One tube of a telescopic mast slides in the next. This part crowns the outer tube, holds the guide for the inner one and carries its latches. Heights are from the outer tube's top.

- Outer tube: 80 mm outside, true to 0.3 mm, with a 4 mm wall.
- Inner tube: 60 mm outside, with two opposite keys 10 mm wide and 3 mm high.
- The guide bush stands on the outer tube's end. It is 75.8 mm across and 32 mm high, and must not lift out.
- Two latch housings with M16 × 1 threads point at the keys, 16 mm up.
- When nested, the next stage's lower edge comes down to 46 mm. A 6 mm rubber ring must fit under it.
- Loads: 1.05 kN sideways at the bush from wind; 0.81 kN upward when the stage reaches its stop.
- Outdoors; 24 masts a year.

Everything here is concentric, so the collar is turned from thick 6061-T6 tube and anodised. A 40 mm skirt goes over the outer tube with 0.4 mm a side, which covers the tube's tolerance. Above it, a 76 mm recess takes the bush, and an 8 mm lip closes to 68 mm. The lip traps the bush and still clears the keys' corners by 0.6 mm.

The total height above the tube is 40 mm, which leaves just the 6 mm for the rubber ring.

Six M8 threads round the skirt, 20 mm below the tube's top, take dog-point set screws. Their ends sit in the tube's wall as dowels, so the 0.81 kN bears on 6 × 5.5 × 4 mm: 6 MPa. The screws' shoulders also clamp away the 0.4 mm of play.

The skirt's wall is 7.6 mm, giving M8 six turns. At the latches it is 10 mm, enough for the fine M16 thread.

The model, in build123d:

```python
"""Collar 80."""

import math
from collections import namedtuple
from build123d import *

Hole = namedtuple("Hole", "at along d depth tap thread ream", defaults=(0, 0, False))
PITCH = {3: 0.5, 4: 0.7, 5: 0.8, 6: 1, 8: 1.25, 10: 1.5, 12: 1.75, 13.16: 1.337, 16: 1}  # 13.16 is G1/4; M16 x 1 is the latch thread


def sin(angle):
    return math.sin(math.radians(angle))


def cos(angle):
    return math.cos(math.radians(angle))


def tan(angle):
    return math.tan(math.radians(angle))


def polar(radius, angle, z=0):
    return Vector(radius * cos(angle), radius * sin(angle), z)


def tapped(at, along, size, thread, depth=0):
    """A tapped hole; the core hole runs three pitches past the thread unless a depth is given."""
    return Hole(Vector(at), along, round((size - PITCH[size]) * 10 + 0.01) / 10, depth or thread + 3 * PITCH[size], size, thread)


TUBES = (140, 120, 100, 80, 60)
TUBE_STEP = 20
KEY_H = 3
SKIRT = 40
COLLAR_H = 40
COLLAR_WALL = 8
BUSH_H = 32
STOCK_SLIP = 0.4  # on each side, against the faces of a tube as drawn, which hold 0.3 on their diameter
LEDGE = 2
COLLAR_ANGLES = range(0, 360, 60)
COLLAR_SCREW_Z = -20
SET_SCREW = 8
LATCH_Z = 16
LATCH_ANGLES = (90, 270)
HOUSING_THREAD = 16


def turned(profile, mode=Mode.ADD, fillets=None):
    """A profile of (radius, z) turned about z; fillets: the radius at some of its corners."""
    with BuildSketch(Plane.XZ) as half:
        Polygon(*profile, align=None)
        for corner, radius in (fillets or {}).items():
            fillet(half.vertices().sort_by_distance((*corner, 0))[0], radius)
    revolve(half.sketch, axis=Axis.Z, mode=mode)


def drilled(holes):
    """Each hole with its drill point; a thread is drawn plain at its major diameter."""
    for hole in holes:
        mouth = [(hole.tap / 2, 0), (hole.tap / 2, hole.thread), (hole.d / 2, hole.thread)] if hole.tap else [(hole.d / 2, 0)]
        place = Plane(hole.at, z_dir=hole.along)
        with BuildSketch(Plane(place.origin, x_dir=place.x_dir, z_dir=-place.y_dir)) as half:
            Polygon((0, 0), *mouth, (hole.d / 2, hole.depth), (0, hole.depth + hole.d / 2 / tan(59)), align=None)
        revolve(half.sketch, axis=Axis(hole.at, hole.along), mode=Mode.SUBTRACT)


def skirt_line(d):
    r = d / 2
    return [(r + STOCK_SLIP, 0.8 - SKIRT), (r + STOCK_SLIP + 0.8, -SKIRT), (r + COLLAR_WALL - 1, -SKIRT), (r + COLLAR_WALL, 1 - SKIRT)]


def skirt_holes(d):
    return [tapped(polar(d / 2 + COLLAR_WALL, a, COLLAR_SCREW_Z), -polar(1, a), SET_SCREW, COLLAR_WALL + 3) for a in COLLAR_ANGLES]


def collar_profile(d):
    r, lip = d / 2, (d - TUBE_STEP) / 2 + KEY_H + 1
    return [*skirt_line(d), (r + COLLAR_WALL, COLLAR_H - 6), (r + COLLAR_WALL - 6, COLLAR_H), (lip, COLLAR_H), (lip, BUSH_H), (r - LEDGE, BUSH_H), (r - LEDGE, 0), (r + STOCK_SLIP, 0)]


def collar_holes(d):
    return skirt_holes(d) + [tapped(polar(d / 2 + COLLAR_WALL, a, LATCH_Z), -polar(1, a), HOUSING_THREAD, COLLAR_WALL + LEDGE + 3) for a in LATCH_ANGLES]


d = TUBES[3]

with BuildPart() as part:
    turned(collar_profile(d))
    drilled(collar_holes(d))

result = part.part
```
